A 14.5 kg battery is dropped into a pallet truck from above and must not tip forward when the empty truck brakes at up to 5 m/s² or is knocked. Hooked rails do this: two on the battery's back catch two on the bulkhead behind it, and this part is the overhanging layer of every rail. The battery's back stands 7 mm in front of the bulkhead. Each rail has a base strip 12 mm wide, 4 mm thick and 285 mm long; where two rails pair up, the base on the battery and the one on the bulkhead leave 12.5 mm between them sideways. The hooks must find each other while someone lowers the battery by hand without seeing them. Eight go into a truck, 1600 a year.

Braking pulls with only 14.5 × 5 = 73 N, so the 7 mm gap decides the thickness. Two overlapping layers need three clearances: 1 + 2 + 1 + 2 + 1 = 7, which makes each layer 2 mm.

The strip is 24 mm wide. Half lies on its 12 mm base and half overhangs into the 12.5 mm between the bases, so 0.5 mm of side play remains. It is as long as the base, 285 mm.

One end has its overhanging corner cut off, 4 mm across and 6 mm along. On the battery that end points down and on the bulkhead up. The two strips pass in different layers, so each bevel meets the other rail's base, whose corner is cut off alike, and steers the battery sideways. Fore and aft the bevels steer nothing. With square ends, a battery held more than 1 mm too far forward lands with its strips on the bulkhead's, and pressed back against the bulkhead, its case has no gap left to them either. So 0.5 mm comes off both faces of the bevelled end, tapering over the last 6 mm to a 1 mm edge. The battery is lowered leaning on the bulkhead, which stands bare for 47 mm above the rails. As the ends meet, its case then clears the bulkhead's strips by 0.5 mm, and its own strips pass 3 mm behind them. Flat S235 sheet is laser-cut, milled to the taper on both faces, and stitch-welded to its base clear of the taper. Turned over, the same piece serves left and right, so all eight are one part.

The model, in CadQuery:

```python
"""Guide tongue."""

import cadquery as cq

GUIDE_L = 285
GUIDE_TONGUE = (24, 2)
GUIDE_TAPER = (6, 0.5)  # of the leading end: its length, and what comes off each face


def make_guide_strip(w, t):
    """A layer of a guide rail; its end at the origin leads in."""
    return (
        cq.Workplane("XY")
        .polyline([(0, 0), (w - 4, 0), (w, 6), (w, GUIDE_L), (0, GUIDE_L)])
        .close()
        .extrude(t)
    )


def make_guide_tongue():
    """Its leading end is thinned on both faces, so that the hooks find their way past each other."""
    (w, t), (length, depth) = GUIDE_TONGUE, GUIDE_TAPER
    strip = make_guide_strip(w, t)
    profile = (
        cq.Workplane("YZ")
        .polyline([(0, depth), (length, 0), (GUIDE_L, 0), (GUIDE_L, t), (length, t), (0, t - depth)])
        .close()
        .extrude(w, both=True)
    )
    return strip.intersect(profile)


result = make_guide_tongue()
```
